The column of a gear hobbing machine slides toward the work on two flat ways, and this cover rides ahead of its foot to keep oil and chips off the wipers, which stand 18 mm forward of the foot's front face and reach 40 mm above the ways. The foot is 1,260 mm wide and 50 mm thick, with two M6 threads in each flank, 14 and 32 mm behind its front face and 25 mm above the ways; the cover also holds the end bar of a way band by four M6 screws spread over 1,080 mm, 32 mm ahead of the foot, with the bar's top at 46 mm. For the twelve machines built each year, it has to pass over the band's roller, 1,142 mm long and 34 mm high, and clear a round table of 650 mm radius whose axis comes within 870 mm of the foot. The head's slide comes down over the cover to 50 mm above the ways. Over the first 45 mm ahead of the foot a rebate keeps it at 70 mm, but there its own two wipers hang to 52 mm, between 320 and 500 mm to either side of the middle.

Chips come from above and from both sides, so the cover is a shallow channel: a top and two skirts, bent from one 2 mm DC01 sheet with two bends. Twelve a year suit laser and brake.

The band's bar puts the underside of the top at 46 mm. That clears the wipers by 6 mm and the roller by 12. The upper face, at 48 mm, lies only 2 mm under the head's slide at its lowest, so the cover is set level before its flank screws are tightened. The heads of the bar's screws reach 54 mm; they pass into the slide's rebate, 180 and 540 mm from the middle, and so miss its wipers. The skirts reach 60 mm below the running surface and close the sides. At 1,264 mm over the outside, the channel continues the foot's flanks, and a tab 44 mm long on each skirt runs back to the two screws there.

The top is 300 mm long. With the column foremost the table would run into it, so its front edge is cut to an arc of 658 mm radius about the table's axis, which leaves 8 mm all round and 212 mm of cover in the middle. The bar's holes are 7 mm, because M6 screws over a metre apart need the play.

The part in build123d (millimetres):

```python
"""Leading cover. Keeps the chips off the wipers and out from under the column's foot."""

from math import acos, sin, tan
from typing import NamedTuple
from build123d import *

SIDES = (-1, 1)
COARSE_M6 = 7  # clearance hole ISO 273, coarse, where screws lie a metre apart
CENTRE_DISTANCE, CENTRE_RANGE = 560, (300, 1100)
X_TRAVEL = (CENTRE_DISTANCE - CENTRE_RANGE[1], CENTRE_DISTANCE - CENTRE_RANGE[0])
BED_WAY_TOP = 1080
LEADING_LENGTH, LEADING_Z = 300, (-60, 48)
BAND_HALF = 570
BAND_BAR_X = 32
TABLE_R = 650
WAY_FACE = -570  # from the hob axis
FOOT_HALF = 630
FOOT = 50
SHEET = 2
CUT = Mode.SUBTRACT
UP = (Align.CENTER, Align.CENTER, Align.MIN)
DOWN = (Align.CENTER, Align.CENTER, Align.MAX)
WAYS = {"+z": (0, 0, 0), "-z": (180, 0, 0), "+x": (0, 90, 0), "-x": (0, -90, 0), "+y": (-90, 0, 0), "-y": (90, 0, 0)}
METRIC = {4: (0.7, 4.5, 7, 8, 3), 5: (0.8, 5.5, 8.5, 10, 4), 6: (1, 6.6, 10, 11, 5), 8: (1.25, 9, 13, 15, 6), 10: (1.5, 11, 16, 18, 8),
          12: (1.75, 13.5, 18, 20, 10), 16: (2, 17.5, 24, 26, 14), 20: (2.5, 22, 30, 33, 17), 24: (3, 26, 36, 40, 19)}


def on(way, x=0, y=0, z=0, turn=0):
    """A place whose own z axis points that way, turned about it."""
    return Pos(x, y, z) * Rot(*WAYS[way]) * Rot(0, 0, turn)


def both(half, about=0):
    return (about - half, about + half)


def mid(span):
    return (span[0] + span[1]) / 2


def long(span):
    return abs(span[1] - span[0])


def sided(side, span):
    return (side * span[0], side * span[1])


def spaced(span, count):
    return [span[0] + k * (span[1] - span[0]) / (count - 1) for k in range(count)]


def grid(us, vs):
    return [(u, v) for u in us for v in vs]


def path(points, radii, closed=True):
    """Straight lines through the points, with an arc at each corner that has a radius."""
    points, stations = [Vector(p) for p in points], []
    for k, (p, r) in enumerate(zip(points, radii)):
        if not r:
            stations.append([p])
            continue
        a, b = (points[k - 1] - p).normalized(), (points[(k + 1) % len(points)] - p).normalized()
        half = acos(a.dot(b)) / 2
        stations.append([p + a * (r / tan(half)), p + (a + b).normalized() * (r / sin(half) - r), p + b * (r / tan(half))])
    edges = []
    for k, here in enumerate(stations):
        if len(here) == 3:
            edges.append(Edge.make_three_point_arc(*here))
        if closed or k < len(stations) - 1:
            edges.append(Edge.make_line(here[-1], stations[(k + 1) % len(stations)][0]))
    return Wire(edges)


def spot(axis, u, v, w):
    """The point at w along an axis; u and v are the other two of x, y, z, in that order."""
    return {"x": (w, u, v), "y": (u, w, v), "z": (u, v, w)}[axis]


def sketch(axis, outline, at=0):
    """A face square to an axis, from corners (u, v) or (u, v, radius)."""
    return Face(path([spot(axis, p[0], p[1], at) for p in outline], [p[2] if len(p) > 2 else 0 for p in outline]))


def prism(axis, outline, span, mode=Mode.ADD):
    extrude(sketch(axis, outline, min(span)), long(span), dir=spot(axis, 0, 0, 1), mode=mode)


def block(xs, ys, zs, mode=Mode.ADD):
    with Locations((mid(xs), mid(ys), mid(zs))):
        Box(long(xs), long(ys), long(zs), mode=mode)


def boss(axis, d, span, *centres, mode=Mode.ADD):
    with Locations(*[on("+" + axis, *spot(axis, u, v, mid(span))) for u, v in centres or [(0, 0)]]):
        Cylinder(d / 2, long(span), mode=mode)


def bore(axis, d, span, *centres):
    boss(axis, d, span, *centres, mode=CUT)


def folded(line, t=SHEET, r=0):
    """The section of a sheet bent along a line of corners; the metal lies to its left, the inner radius is r, or else t."""
    points, r = [Vector(*p) for p in line], r or t
    normals = [Vector(a.Y - b.Y, b.X - a.X).normalized() for a, b in zip(points, points[1:])]
    right, left = [], []
    for p, a, b in zip(points, [normals[0], *normals], [*normals, normals[-1]]):
        q, turn = p + (a + b) * (t / (1 + a.dot(b))), a.cross(b).Z
        radii = (0, 0) if abs(turn) < 1e-9 else (r + t, r) if turn > 0 else (r, r + t)
        right.append((p.X, p.Y, radii[0]))
        left.append((q.X, q.Y, radii[1]))
    return right + left[::-1]


class Screws(NamedTuple):
    """A pattern of socket screws: thread, length, what they pass before the thread, and the depth of their counterbores."""
    d: int
    length: int
    grip: float
    places: list
    sunk: float = 0

    @property
    def wall(self):
        return self.grip + self.sunk


def pattern(way, face, points, about=(0, 0)):
    """Places for screws whose heads look that way and bear on the plane at face."""
    return [on(way, *spot(way[1], about[0] + u, about[1] + v, face)) for u, v in points]


def within(frames, screws):
    return [frame * p for frame in frames for p in screws.places]


def drill(screws, frame=Location()):
    """Clearance holes in the piece that stands at frame."""
    with Locations(*within([frame.inverse()], screws)):
        Cylinder(METRIC[screws.d][1] / 2, screws.grip, align=DOWN, mode=CUT)
        if screws.sunk:
            Cylinder(METRIC[screws.d][3] / 2, screws.sunk, align=UP, mode=CUT)


class Holes(NamedTuple):
    """A pattern of holes, each along -z of its place; with a pitch they are tapped."""
    d: float
    depth: float
    places: list
    pitch: float = 0


def sink(*patterns, frame=Location()):
    for holes in patterns:
        with Locations(*within([frame.inverse()], holes)):
            Cylinder(holes.d / 2, holes.depth, align=DOWN, mode=CUT)


COLUMN = Pos(WAY_FACE - CENTRE_DISTANCE, 0, BED_WAY_TOP)
BAND_BAR_AT = COLUMN * Pos(BAND_BAR_X, 0, LEADING_Z[1] - SHEET)
BAND_BAR_SCREWS = Screws(6, 12, SHEET, pattern("+z", SHEET, grid([0], spaced(both(BAND_HALF - 30), 4))))
LEADING_SCREWS = Screws(6, 12, SHEET, [p for s, way in zip(SIDES, ("-y", "+y")) for p in pattern(way, s * (FOOT_HALF + SHEET), grid((-32, -14), [FOOT / 2]))])

half, (skirt, top) = FOOT_HALF + SHEET, LEADING_Z
with BuildPart() as p:
    prism("x", folded([(half, skirt), (half, top), (-half, top), (-half, skirt)]), (0, LEADING_LENGTH))
    for s in SIDES:
        block((-44, 0), sided(s, (FOOT_HALF, half)), both(13, FOOT / 2))
    drill(LEADING_SCREWS)
    sink(Holes(COARSE_M6, SHEET, within([BAND_BAR_AT], BAND_BAR_SCREWS)), frame=COLUMN)
    bore("z", 2 * (TABLE_R + 8), (top - SHEET, top), (-COLUMN.position.X - X_TRAVEL[1], 0))

result = p.part
```
